- A fixed abutment between two spring washers, which give two coaxial microscope knobs their drag.
- Screws onto a hollow support from below. Datum: the support's 7.47 mm shoulder, z down. Its M7 x 0.5 thread runs from z 1.1 to its end at z 3.4.
- Wave washers, 8.2 x 14 mm, press on it with 25 N each, at z 0 and at z 4.
- An 8 mm spigot on the lower knob centres the lower washers and rises to z 3.8, turning.
- It is fitted with the upper knob in place, inside that knob's 23 mm skirt.
- It must not unscrew as the knobs turn.
- 800 a year.

Access decides the outline: inside a 23 mm skirt only a socket reaches, so the disc is a hexagon. Fourteen millimetres across flats is also just enough to carry the full 14 mm washer on both faces.

It is parted from brass C360 hexagon bar, which leaves turning and tapping only. Thread and seating face are cut in one chucking, so the disc sits square on the shoulder and the washers press evenly.

The washer faces set the thickness at 4 mm. The underside has a recess 8.4 mm wide and 0.6 mm deep. The turning 8 mm spigot enters it by 0.2 mm and touches neither its wall nor its floor.

The two 25 N loads nearly cancel, so the 2.3 mm of engaged thread carries little. Threadlocker keeps it from turning.

The part in FreeCAD (millimetres):

```python
"""Backing disc. A hexagon, for a socket that fits inside the upper knob's skirt.

Origin on the face that meets the support's shoulder, z up: the brief's z 4 is -4 here.
"""

import math

import FreeCAD as App
import Part
from FreeCAD import Vector

DISC_AF = 14
DISC_H = 4
DISC_THREAD = 7
DISC_ROOM_D = 8.4
DISC_ROOM_H = 0.6

corner_r = DISC_AF / 2 / math.cos(math.pi / 6)
corners = [
    Vector(corner_r * math.cos(i * math.pi / 3), corner_r * math.sin(i * math.pi / 3), -DISC_H)
    for i in range(6)
]
hexagon = Part.Face(Part.makePolygon(corners + [corners[0]]))
disc = hexagon.extrude(Vector(0, 0, DISC_H))

bottom = Vector(0, 0, -DISC_H)
disc = disc.cut(Part.makeCylinder(DISC_THREAD / 2, DISC_H, bottom))
disc = disc.cut(Part.makeCylinder(DISC_ROOM_D / 2, DISC_ROOM_H, bottom))

result = disc
Part.show(result)
```
